- Closes the gap that opens at the back of a prosthetic finger's knuckle as the finger bends, over moving gears and thin leads.
- Datum: the knuckle axis; x toward the finger's back, z along the finger. The finger bends by 90° toward the palm. With nothing in its way it runs on to its end stops, 2° past straight and 3° past the full bend.
- The knuckle's 3 mm spindle stands out to 8 mm on each side of the middle. Fixed cheeks inside are 12.2 mm wide, and fixed parts at the back reach 12.3 mm from the axis.
- The finger's sleeve begins at z 2.6. Its back is a half round of 7.3 mm radius about x 6.5, and the surfaces should run on without a step.
- A fixed outer cap surrounds the knuckle: 17.2 mm wide inside, back wall at x 15.1, upper rim at z 5.3.
- Below z -7.5 the knuckle has a fixed foot, 17 mm wide, with its back at x 4.45. Foot and cap end at z -12; behind the foot, room is left for the cover to reach 1.5 mm lower.
- Only touch and light knocks load it.
- 300 are needed a year.

The cover has to turn with the finger and stay inside the cap, so its shape is the sleeve's own section swept round the knuckle axis. That leaves 1.3 mm to the cap at the sides and, with the finger straight, at the back. This gap is also its weak point, since a thin wire can enter.

The outside has the sleeve's 7.3 mm radius and the wall is 1 mm, which leaves 0.2 mm beside each cheek and 0.5 mm behind the fixed parts. The tail is cut off at x = 5.3, which is 0.85 mm behind the fixed foot; with the finger straight it reaches down to z = -12.7, into the room below the cap. At the end stop 2° past straight the tail has swung 0.4 mm nearer to the foot, and 0.4 mm is left. Cut off at x = 5, it would keep only 0.1 mm there. That is less than the scatter of a printed part, so the tail might strike the foot and take the drive's push, which is far more than a light knock. With the finger bent by 90°, that edge has risen to z = 5.3, level with the cap's rim, and the gap at the rim has grown to about 2.4 mm. At the end stop, 3° further, the edge stands at z = 6.0, 0.7 mm above the rim, and the gap is about 2.7 mm. A longer tail would reach into the cap there, but it would strike the foot. So the cap's designer is asked to raise the rim by 1 mm, to z = 6.3, round the back and along both sides from x = 4 on, since the hood's edge rises at the sides too. The rim then laps the edge by 1 mm at the full bend and by 0.3 mm at the stop. With the rim at z = 5.3, the hood doesn't reach into the cap at either.

It needs no fastener. Two 3.2 mm holes ride on the spindle's ends, and the upper edge butts against the sleeve, which carries it round. The palm side is open, so it slips on from the back before the spindle goes in. A double-curved thin shell in these numbers is printed in PA12 powder and tumbled smooth.

The model, in build123d:

```python
"""Flush hood."""

from build123d import *

MOTOR_X = 6.5
SPINDLE_D = 3
LUG_R = 3
CASE_R = 7.3
CASE_BORE_R = 6.3
CASE_START = 2.6
HOOD_BACK = 5.3  # the tail clears the fixed foot by 0.4 at the stop 2 degrees past straight


def slab(xs, ys, zs):
    """A box between two values on each axis."""
    return Solid.make_box(xs[1] - xs[0], ys[1] - ys[0], zs[1] - zs[0], Plane((xs[0], ys[0], zs[0])))


def arch(radius, front):
    """A section that is round about the motor's axis and runs straight to x = front."""
    with BuildSketch() as section:
        with BuildLine():
            ThreePointArc((MOTOR_X, -radius), (MOTOR_X + radius, 0), (MOTOR_X, radius))
            Polyline((MOTOR_X, radius), (front, radius), (front, -radius), (MOTOR_X, -radius))
        make_face()
    return section.sketch


radius = CASE_R

with BuildSketch() as wall:
    add(arch(radius, 0))
    add(arch(CASE_BORE_R, 0), mode=Mode.SUBTRACT)
with BuildPart() as part:
    revolve(wall.sketch, Axis.Y, 180)
    extrude(wall.sketch, CASE_START)
    for y in (CASE_BORE_R, -radius):
        add(slab((-LUG_R - 1, 0), (y, y + radius - CASE_BORE_R), (0, CASE_START)))
    with BuildSketch(Plane.XZ):
        Polygon((-LUG_R - 1, CASE_START), (-LUG_R - 1, 0), (-1.5, -LUG_R), (HOOD_BACK, -5), (HOOD_BACK, -20), (20, -20), (20, CASE_START), align=None)
        Circle(SPINDLE_D / 2 + 0.1, mode=Mode.SUBTRACT)
    extrude(amount=radius + 1, both=True, mode=Mode.INTERSECT)

result = part.part
```
